We need a rod that carries a gripper's piston force to its two fingers: 344 N pushing, 236 N pulling, over a 6.4 mm stroke. Quantity is 6,000 a year.

Measure everything upward from the shoulder that meets the piston. Below it, the piston has a 9 mm pilot bore, 5.3 mm deep, and an M5 screw that reaches 6.5 mm above the shoulder. This joint must hold 0.7 MPa; a 7 x 1 O-ring is available. The rod slides in a 14 mm anodised guide with a lip seal. At the lowest position the guide's straight bore ends 23.6 mm up.

A 5 mm m6 dowel, 14 mm long, crosses the rod at 31.1 mm and must stay fixed. Two finger arms, 6.3 mm thick together, enter from opposite sides to reach it. Their lower edges dip 7.0 mm below the dowel's centre.

The slot for the arms has little room. Its floor must lie below 31.1 − 7.0 = 24.1 mm and above the end of the guide's bore at 23.6 mm, so I put it at 23.7 mm. It is 6.6 mm wide, 0.15 mm clear on each side, and flares at both ends to lead the arms in.

That leaves two ears 3.7 mm thick. The dowel presses into a 4.99 mm hole and bears on the ears at about 172/(5 x 3.2) = 11 MPa.

The rod is turned from stainless 303 bar, then slotted, ground to 13.94 mm and polished for the seal. A 20° cone at the shoulder leads it through the lips.

An 8.96 mm spigot centres the piston. A groove round it, 7.4 mm at the floor, squeezes the O-ring by 20% and closes the leak path along the screw. The M5 thread runs 13 mm deep from the spigot's end, past the screw's tip.

The model, in build123d:

```python
"""Piston rod. Origin on the shoulder that the piston is drawn against."""

from math import radians, tan
from build123d import *

M3, M5, M6 = 3, 5, 6
PITCH = {M3: 0.5, M5: 0.8, M6: 1.0}
DRILL_POINT = 140
MOUTH = 0.5  # countersink of the body's threads
EDGE = 0.3  # chamfer of edges, spigots and seats
SEAL_LEAD_ANGLE = 20  # cones that the cylinder's seals pass, ISO 3601-2
RUN = 0.04  # play of slip fits, off the shaft
ROD_PLAY = 0.06  # off the rod; the guide's hard anodising leaves 0.035
PIN_D, PIN_MOUTH_D = 5, 5.9
EAR_BORE_D = PIN_D - 0.01  # light press, 0.01 to 0.02 tight
PIVOT_X, PIVOT_Z = 18, 54.8
DRILL_PAST = 2.5  # core hole beyond a blind thread
ROD_D = 14
ROOF_Z = 28.5
REGISTER_DEPTH = 1.5
CLIP_T = 1.2
OPEN_ANGLE, SHUT_ANGLE = 15, 5
LIFT = round(PIVOT_X * tan(radians(OPEN_ANGLE)), 1)  # drive pin above the pivots, open
DROP = round(PIVOT_X * tan(radians(SHUT_ANGLE)), 1)  # and below them, shut
STROKE = LIFT + DROP
DRIVE_PIN_Z = PIVOT_Z + LIFT
COVER_H = 4.4
COVER_Z = REGISTER_DEPTH + CLIP_T
PISTON_Z = COVER_Z + COVER_H + STROKE
PISTON_H = ROOF_Z - PISTON_Z
PILOT_D = 9
PILOT_L = 5
ROD_Z = PISTON_Z + PISTON_H  # its shoulder
SHANK_D, SPIGOT_D = ROD_D - ROD_PLAY, PILOT_D - RUN
JOINT_GROOVE_D, JOINT_GROOVE_W, JOINT_GROOVE_Z = 7.4, 1.4, -3.8  # round the spigot
ROD_LEAD, ROD_THREAD_L = 0.5, 13
ROD_PIN_Z = DRIVE_PIN_Z - ROD_Z
ROD_CROWN_H, ROD_CROWN_R = 5, 1  # above the drive pin
ROD_L = ROD_PIN_Z + ROD_CROWN_H
ROD_SLOT_W, ROD_SLOT_DEPTH = 6.6, 12.4  # the floor stays out of the guide
ROD_SLOT_FLAT = 11.3  # beyond this the flanks flare at 45 degrees, to lead the arms in


def point_length(d):
    """Height of a drill's point."""
    return d / 2 / tan(radians(DRILL_POINT / 2))


def lead_length(step, angle=SEAL_LEAD_ANGLE):
    """Length of a seal's lead-in cone of that radial step."""
    return step / tan(radians(angle))


def half_section(*corners):
    """The half section (radius, z) of something round."""
    with BuildSketch(Plane.XZ) as section:
        Polygon(*corners, align=None)
    return section.sketch


def ring_section(inner_d, outer_d, z, width):
    """The half section of a square groove or flat ring that starts at z."""
    return half_section((inner_d / 2, z), (outer_d / 2, z), (outer_d / 2, z + width), (inner_d / 2, z + width))


def rims(part, d, z):
    """The round edges of diameter d at height z."""
    return [e for e in part.edges().filter_by(GeomType.CIRCLE) if abs(2 * e.radius - d) < 1e-3 and abs(e.arc_center.Z - z) < 1e-3]


def drilling(d, depth):
    """A drilled hole with its point, down from z = 0."""
    with BuildPart() as hole:
        revolve(half_section((0, 0), (0, -depth - point_length(d)), (d / 2, -depth), (d / 2, 0)), Axis.Z)
    return hole.part


def tapping(d, depth, mouth=MOUTH):
    """A blind coarse thread with its countersink and core hole, down from z = 0."""
    with BuildPart() as hole:
        revolve(half_section((0, 0), (0, -depth), (d / 2, -depth), (d / 2, -mouth), (d / 2 + mouth, 0)), Axis.Z)
        add(drilling(d - PITCH[d], depth + DRILL_PAST))
    return hole.part


def rod_slot_flank():
    """One flank (x, y) of the slot in the rod's head, flared at both ends."""
    x, y, flare = ROD_SLOT_FLAT / 2, ROD_SLOT_W / 2, ROD_D - ROD_SLOT_FLAT
    return [(x + flare, y + flare), (x, y), (-x, y), (-x - flare, y + flare)]


r = SHANK_D / 2
with BuildPart() as rod:
    revolve(half_section((0, -PILOT_L), (SPIGOT_D / 2, -PILOT_L), (SPIGOT_D / 2, 0), (r - ROD_LEAD, 0),
                         (r, lead_length(ROD_LEAD)), (r, ROD_L), (0, ROD_L)), Axis.Z)
    revolve(ring_section(JOINT_GROOVE_D, PILOT_D, JOINT_GROOVE_Z, JOINT_GROOVE_W), Axis.Z, mode=Mode.SUBTRACT)
    chamfer(rims(rod, SPIGOT_D, -PILOT_L), EDGE)
    fillet(rims(rod, SHANK_D, ROD_L), ROD_CROWN_R)
    with BuildSketch(Plane.XY.offset(ROD_L)):
        Polygon(*[(side * x, side * y) for side in (1, -1) for x, y in rod_slot_flank()], align=None)
    extrude(amount=-ROD_SLOT_DEPTH, mode=Mode.SUBTRACT)
    with Locations(Location((0, -r, ROD_PIN_Z), (90, 0, 0))):
        CounterSinkHole(EAR_BORE_D / 2, PIN_MOUTH_D / 2, ROD_D, 90)
    with Locations(Location((0, 0, -PILOT_L), (180, 0, 0))):
        add(tapping(M5, ROD_THREAD_L, EDGE), mode=Mode.SUBTRACT)

result = rod.part
```
